The elbow of a robot arm joins two equal joint drives at right angles; this part is the body that holds both.
- Datum O: where the drive axes cross. Drive A faces −y, drive B faces +x.
- Each drive locates on 110 mm, its seat 70 (A) and 138 (B) from O, with twelve M4 screws on a 102 circle that enter 9.3 mm.
- Behind its seat each drive is 93 in diameter and 83 long.
- The turning links start 83 (A) and 151 (B) from O. Their seals run on this part's end faces, between 111 and 117 in diameter.
- Cables for both drives are connected by hand from behind drive A.
- Peak moment: 200 N m on either axis.
- Coolant splashes, IP54.
- 120 a year.

A tee of two tubes, hollow inside, is a job for a core. At 120 a year a sand casting in A356, brought to T6, needs only patterns. A block milled from solid would lose most of its metal.

Strength doesn't set the wall. The leg's tube tapers toward drive B; where it is weakest, 126 outside and 116 inside, it sees 200,000/55,000 = 3.6 MPa. The 5 mm is there to pour well and stay stiff. A 22 mm blend joins the tubes.

The drive seats are milled 12 mm deep. Behind them stand rings 17 mm thick, which take the M4 threads. The rims end 1 mm from the links and are about 124 across, wide enough for the seals. With these seats the second drive's rear stays 8 mm clear of the first.

Behind drive A a 106 mm opening, cut on a 10° slant, admits hands and tools. Four M4 threads round it hold a cover.

The model, in CadQuery:

```python
"""Elbow housing."""

import math
import cadquery as cq

LEAD = 0.5  # lead-in chamfer
PITCH, CORE = 0.7, 3.3  # of the M4 threads
CASE_SCREWS = 12  # as the gear sets are drilled

# Drive: levels run along its axis from the seat in the housing, + toward the output
d, case_circle, carrier_d = 110, 102, 93
screw, case_screw = 4, 40
sink, ring = 12, 17
flange, hat, race_width = 8, 3, 20.7
z_race = flange + hat + race_width
case_thread = round(case_screw - z_race + 3)  # depth of the threads that hold a drive in its module

# Elbow
r, front_r, leg_r, leg_end_r = 70, 62, 67, 62
leg, front, rear = 150, 82, 62
slant, blend, wall = 10, 22, 5

# Cap
opening, screw_r, cap_screws = 53, 60, 4
lip, thread = 2 * screw + 4, 2 * screw

LEG_TURN = 45  # a leg's drive is turned so that its socket faces the barrel's

tilt = math.radians(slant)
barrel_seat = cq.Plane(origin=(0, sink - front, 0), xDir=(1, 0, 0), normal=(0, -1, 0))
leg_seat = cq.Plane(origin=(leg - sink, 0, 0), xDir=(0, 0, -1), normal=(1, 0, 0))
rear_face = cq.Plane(
    origin=(0, rear, 0),
    xDir=(math.cos(tilt), math.sin(tilt), 0),
    normal=(-math.sin(tilt), math.cos(tilt), 0),
)


def turned(profile, at):
    """Revolves an (r, z) profile about the z axis of a frame."""
    plane = cq.Plane(origin=at.origin, xDir=at.xDir, normal=at.yDir * -1)
    return cq.Workplane(plane).polyline(profile).close().revolve(360, (0, 0, 0), (0, 1, 0))


def beyond(plane, offset=0):
    """A block that covers everything above a plane."""
    return cq.Workplane(plane).workplane(offset=offset).rect(500, 500).extrude(250)


def tap(body, at, circle_r, start, count, depth):
    """Blind threads down from the frame's plane."""
    return (
        body.copyWorkplane(cq.Workplane(at))
        .polarArray(circle_r, start, 360, count)
        .hole(screw, depth)
        .polarArray(circle_r, start, 360, count)
        .hole(CORE, depth + 2 * PITCH)
    )


def bulge(drop, length):
    """Radius of the arc that falls by drop over length from its crest."""
    return (drop**2 + length**2) / (2 * drop)


def tee(wall=0):
    """Barrel and leg of a module with the blend between them; with wall, the room inside."""
    far, crest = 1.6 * r + 20, -20
    arc = bulge(r - front_r, front - crest)

    def radius(z):
        return r - wall - arc + math.sqrt(arc**2 - (z - crest) ** 2)

    barrel = (
        cq.Workplane("XY")
        .moveTo(0, far)
        .lineTo(-radius(-far), far)
        .threePointArc((-radius(crest), -crest), (-radius(far), -far))
        .lineTo(0, -far)
        .close()
        .revolve(360, (0, 0, 0), (0, 1, 0))
    )
    branch = (
        cq.Workplane("XY")
        .polyline([(0, 0), (0, leg_r - wall), (leg, leg_end_r - wall), (leg, 0)])
        .close()
        .revolve(360, (0, 0, 0), (1, 0, 0))
    )
    return (
        barrel.union(branch)
        .edges()
        .filter(lambda e: e.geomType() == "BSPLINE")
        .fillet(blend + wall)
    )


skin = tee().cut(beyond(barrel_seat, sink)).cut(beyond(rear_face))

# What the core leaves free between the two drive seats and the rear lip
barrel_ring = [(0, -ring), (d / 2 + 1, -ring), (r + 6, 0), (0, 0)]
leg_ring = [
    (0, -ring),
    (case_circle / 2 + 2, -ring),
    (r + 6, -ring - 14),
    (r + 6, sink + 1),
    (0, sink + 1),
]
room = (
    tee(wall)
    .cut(beyond(rear_face, -lip))
    .cut(beyond(barrel_seat, -1))
    .cut(turned(barrel_ring, barrel_seat))
    .cut(turned(leg_ring, leg_seat))
)

housing = skin.cut(room)

# The bores in a module that take a drive
seat_profile = [
    (0, -ring - 1),
    (carrier_d / 2 + 0.5, -ring - 1),
    (carrier_d / 2 + 0.5, 0),
    (d / 2, 0),
    (d / 2, sink - LEAD),
    (d / 2 + LEAD, sink),
    (0, sink),
]
for seat, turn in ((barrel_seat, 0), (leg_seat, LEG_TURN)):
    housing = housing.cut(turned(seat_profile, seat))
    housing = tap(housing, seat, case_circle / 2, 180 / CASE_SCREWS + turn, CASE_SCREWS, case_thread)

# The opening that a cap closes, and the threads for its screws
cap_profile = [(0, -lip - 1), (opening, -lip - 1), (opening, -LEAD), (opening + LEAD, 0), (0, 0)]
housing = housing.cut(turned(cap_profile, rear_face))
housing = tap(housing, rear_face, screw_r, 45, cap_screws, thread)

result = housing
```
